A table-top robot of 24 kg needs a foot that ties its frame to the table. x runs sideways from the middle, y aft from the shoulder line, z up from the table.

Two flank plates, 8 mm thick, stand on it at z = 8 with their outer faces at x = ±138. Each has M4 threads in its lower edge at x = ±133 and y = -36, 0 and 36. The chest shell's sill lies against a face at y = -94, with M3 screws at x = -70, 0 and 70, z = 4.5. Inside the shells there is room to x = ±138.5 and y = 77. The front corners are cut off from (98, -97) to (145, -72), the rear ones from (138, 57) to (117, 77).

M8 bolts come up through the table, which is drilled to suit. They must end inside the plate: the frame's back plate stands on it from y = 48 to 52, and the mains power supply hangs 6 mm above it, over the rear bolts. Both arms together can tip the robot forward with 140 N m. Indoor use; 20 a year.

The flanks start at z = 8, so an 8 mm plate rests flat on the table and carries them directly. I laser-cut it from 6061 and drill and tap it in a jig; no mould or casting pays at 20 a year.

The outline is 276 x 160 mm, with its corners cut back to follow the shells. Four M8 threads sit at x = ±105, y = -66 and 45. The rear pair is 139 mm behind the front edge, so 140 N m pulls each of its bolts with 140 / 0.139 / 2 = 500 N even if the weight is ignored. One diameter of thread is ample for that. The rear threads reach 1 mm under the back plate, so a bolt that came out on top would press against it. The bolts are chosen to suit the table's thickness, and washers under their heads take up any spare length.

The flank screws are countersunk from below, since the plate must lie flat. Their heads leave only 0.5 mm at the plate's edge. The sill's M3 threads go 10 mm into the front edge. Two windows of 74 x 110 mm save about 0.35 kg and leave a 14 mm rib between them.

CAD program (OpenSCAD, mm):

```openscad
// Base plate.

$fn = 96;
eps = 0.01;

RIGHT = -1;  // the robot's own sides, as signs of x
LEFT = 1;
CLEAR_M4 = 4.5;
SINK = 2.24;  // ISO 10642: head diameter in thread diameters
SHELL_Z = 0.5;
NOTCH_X = 92;
BASE_T = 8;
BASE_FRONT = -94;
BASE_BACK = 66;
BASE_SCREWS_X = [-70, 0, 70];
TABLE_BOLTS = [for (x = [-105, 105], y = [-66, 45]) [x, y]];  // tapped M8, for bolts from under the table
FRAME_Y = 48;
FLANK_X = 138;
FLANK_T = 8;
FLANK_FOOT_Y = [-36, 0, 36];
FLANK_INSET = 1;

FOOT_SCREWS = [for (s = [RIGHT, LEFT], y = FLANK_FOOT_Y) [s * (FLANK_X - FLANK_T / 2 - FLANK_INSET), y]];
SILL_SCREWS = [for (x = BASE_SCREWS_X) [x, BASE_T / 2 + SHELL_Z]];

half = [
    [NOTCH_X - 2, BASE_FRONT],
    [FLANK_X - 2, -76],
    [FLANK_X, -FRAME_Y - 6],
    [FLANK_X, FRAME_Y + 6],
    [118, BASE_BACK]
];

// A face at that height which looks up.
module top(z) {
    translate([0, 0, z]) children();
}

// A face at that height which looks down; its y runs the other way.
module under(z) {
    translate([0, 0, z]) rotate([180, 0, 0]) children();
}

// A face at that y which looks forward; its y runs up.
module fore(y) {
    translate([0, y, 0]) rotate([90, 0, 0]) children();
}

// Holes down from z = 0, with a 90 degree countersink of that diameter.
module holes(spots, d, depth, sink = 0) {
    for (spot = spots)
        translate(spot) {
            translate([0, 0, -depth]) cylinder(d = d, h = depth + eps);
            if (sink > 0) {
                sink_depth = (sink - d / 2) / 2;
                translate([0, 0, -sink_depth])
                    cylinder(r1 = d / 4, r2 = sink / 2 + eps, h = sink_depth + eps);
            }
        }
}

module rounded_outline(points, radius) {
    offset(r = radius) offset(delta = -radius) polygon(points);
}

module rounded_rectangle(size, radius) {
    offset(r = radius) square([size[0] - 2 * radius, size[1] - 2 * radius], center = true);
}

difference() {
    linear_extrude(BASE_T)
        rounded_outline(concat(half, [for (i = [len(half) - 1 : -1 : 0]) [-half[i][0], half[i][1]]]), 4);

    for (x = [-44, 44])
        translate([x, -14, -eps])
            linear_extrude(BASE_T + 2 * eps) rounded_rectangle([74, 110], 12);

    top(BASE_T) holes(TABLE_BOLTS, 8, BASE_T + eps);
    under(0) holes(FOOT_SCREWS, CLEAR_M4, BASE_T + eps, sink = SINK * 4);
    fore(BASE_FRONT) holes(SILL_SCREWS, 3, 10);
}
```
